- One plate for two kinds of terminal in a contactor. It lies under the head of an M4 screw, 7 mm across. Datum: the screw's axis.
- Three sit on copper power contacts, 10.5 mm wide. There a round peg, 3.5 mm across and 0.8 mm high, is centred 7.5 mm inward; it must keep the plate from spinning. The power lug begins 7 mm outward.
- The fourth sits on a control terminal, whose screw also holds two AWG16 wires. It rests on a 6.5 mm post, flush with the moulded case round it. The case ends 4.5 mm outward, and an insulating barrier stands 4.95 mm to one side.
- The contactor's closing shakes all four.
- Dry cabinet, 40 °C.
- Four per contactor, so 12,000 a year.

One shape has to suit both terminals, so the tighter limit on each side sets its size.

- **Outward:** 4.4 mm from the screw, just within the edge of the control terminal's case.
- **Sideways:** 4.9 mm each way, 0.05 mm clear of the barrier, which also stops the plate from turning there.
- **Inward:** 5.65 mm, a straight edge 0.1 mm short of the peg. On a power contact the plate, centred on its screw, can turn about 9° before this edge meets the peg. The hole's play of 0.15 mm all round lets it reach about 15° at most.

The plate covers about 83 mm² of a power contact, where the screw's head alone would bear on a ring of 24 mm². At the control terminal it offers 2.75 mm of width on each side of the hole, more than an AWG16 conductor needs.

It is 0.8 mm thick, level with the peg's top, so the peg meets its full edge. Brass C260 resists corrosion against copper, and tin keeps the surface clean. At 12,000 a year a die pierces and blanks it in one stroke.

CAD program (build123d, mm):

```python
"""Pressure plate."""

from math import radians, tan
from build123d import *

M4_CLOSE = 4.3
SLIP = 0.1  # gap between the plate's inward edge and the peg
TAG_T = 0.8
LINE_SCREW_X = -54.5
PEG_X = LINE_SCREW_X + 7.5
PEG_D = 3.5
ORIGIN, CUT = [(0, 0)], Mode.SUBTRACT
STANDING = (Align.CENTER, Align.CENTER, Align.MIN)


def span(half, middle=0):
    return middle - half, middle + half


def rise(sketch, z, draft=0, mode=Mode.ADD):
    """Extrudes a sketch from z[0] to z[1], up or down, narrowing by the draft."""
    solid = extrude(sketch, abs(z[1] - z[0]), dir=(0, 0, 1), taper=draft, mode=Mode.PRIVATE).solids()
    add([Pos(Z=z[0]) * (s if z[1] > z[0] else s.mirror(Plane.XY)) for s in solid], mode=mode)


def block(x, y, z, draft=0, mode=Mode.ADD, r=0):
    """A rectangular pad or pocket between the given limits."""
    with BuildSketch() as plan:
        with Locations((sum(x) / 2, sum(y) / 2)):
            sides = abs(x[1] - x[0]), abs(y[1] - y[0])
            RectangleRounded(*sides, r) if r else Rectangle(*sides)
    rise(plan.sketch, z, draft, mode)


def boss(places, d, z, draft=0, mode=Mode.ADD):
    """Round pads of diameter d at z[0]."""
    height = abs(z[1] - z[0])
    radii = [d / 2, d / 2 - height * tan(radians(draft))]
    with Locations(*[(x, y, min(z)) for x, y in places]):
        if draft:
            Cone(*(radii if z[1] > z[0] else radii[::-1]), height, align=STANDING, mode=mode)
        else:
            Cylinder(d / 2, height, align=STANDING, mode=mode)


def holes(places, d, z, draft=0):
    boss(places, d, z, draft, CUT)


with BuildPart() as part:
    block((-4.4, PEG_X - PEG_D / 2 - LINE_SCREW_X - SLIP), span(4.9), (0, TAG_T), r=0.8)
    holes(ORIGIN, M4_CLOSE, (0, TAG_T))

result = part.part
```
